Needed: twelve a year of the shaft that drives both belts of a board conveyor from one motor.

All distances run from the inner face of the front rail's plate toward the motor.
- An 8 x 22 x 7 ball bearing lies in the plate, its face flush with the datum. Its outer ring is free to slide out.
- One pulley is fixed within the first 19 mm.
- The other is 34 long and may stand anywhere between 34 and 185. It must slide by hand and always turn with the shaft. Its sleeve runs in a bearing of 15 mm bore, so the shaft may measure 12 at most across its widest.
- Both pulleys' bores will be cut to suit the shaft.
- A clamp coupling of 8 mm bore begins at 203.5; the motor's shaft ends at 217.5.

The motor gives up to 1.2 N m. At that torque the belts, on 30 mm pulleys, may differ by 0.1 mm. With the motor off, the shaft must draw back from the plate, so that a new belt can pass its front end.

A pulley that slides and still turns with its shaft needs a profile over the whole length. A round bar would need a long milled keyway; hexagon bar comes with its profile. At 10 across flats it measures 11.5 over the corners, inside the 12 allowed, and leaves the pulley's sleeve some wall.

I saw stainless 303 bar, which machines easily and needs no coating that sliding would wear off, and turn only the ends. The hexagon is 200 long, 15 past the far pulley's last place. In front, an 8 mm journal 7 long is pressed into the bearing's inner ring, and the hexagon's end forms the shoulder, so shaft and bearing draw back together. At the motor, an 8 mm end 15 long goes 11.5 into the coupling and stops 2.5 short of the motor's shaft. Both tips are chamfered.

At 1.2 N m the 8 mm end sees 16 x 1,200 / (π x 8³) = 12 MPa. Over 160 mm the hexagon twists by about 0.0022 rad, or 0.03 mm at the belt.

The far pulley's play alone would add more. To slide, its bore is 0.1 mm wider across the flats than the hexagon, so from its middle position it could turn 0.0176 rad before the corners bear: 0.26 mm at the belt. With the twist that would make 0.29 mm, and miss the 0.1 mm by 0.19. So I ask the far pulley's designer for an M4 thread through the hub, square to a flat of the bore and 5 from the pulley's front end, with an M4 x 8 set screw that bears on a flat of the hexagon. It is slackened to slide the pulley or draw the shaft back, and tightened before the belts run. Its point is flat, so that it raises no burr to stop the sliding.

The screw presses the hexagon's opposite flat, 5.77 wide, against the bore. To tip it off there, 1.2 N m would have to overcome 1,200 / 2.89 = 415 N; tightened to 0.8 N m, the screw gives about 800 / (0.2 x 4) = 1,000 N. So the play is locked out, and the belts differ only by the twist's 0.03 mm, within the 0.1 mm. The model holds only the shaft.

The model, in FreeCAD:

```python
"""Cross shaft."""

import math

import FreeCAD as App
import Part
from FreeCAD import Vector

Z = Vector(0, 0, 1)
ORIGIN = Vector(0, 0, 0)
BEARING = {"608": (8, 12, 22, 7), "6000": (10, 15, 26, 8), "6802": (15, 18, 24, 5), "7001 pair": (12, 17, 28, 16)}  # bore, inner ring, outside, width
LEAD_IN = 0.5
JOURNAL_PRESS = 0.008
STEPPER_SHAFT_D = 8
HEXAGON = 10
HEXAGON_L = 200
SHAFT_END_L = 15


def rod(point, way, d, length):
    return Part.makeCylinder(d / 2, length, point, way)


def hexagon(flats):
    r = flats / 2 / math.cos(math.radians(30))
    corners = [Vector(r * math.cos(math.radians(60 * i)), r * math.sin(math.radians(60 * i)), 0) for i in range(6)]
    return Part.Face(Part.makePolygon(corners + corners[:1]))


bore, _, _, width = BEARING["608"]
shaft = hexagon(HEXAGON).extrude(Z * HEXAGON_L)
shaft = shaft.multiFuse([
    rod(ORIGIN, Z * -1, bore + JOURNAL_PRESS, width),
    rod(Z * HEXAGON_L, Z, STEPPER_SHAFT_D, SHAFT_END_L),
]).removeSplitter()
ends = sorted(shaft.Edges, key=lambda e: e.CenterOfMass.z)
shaft = shaft.makeChamfer(LEAD_IN, [ends[0], ends[-1]])

result = shaft
Part.show(result)
```
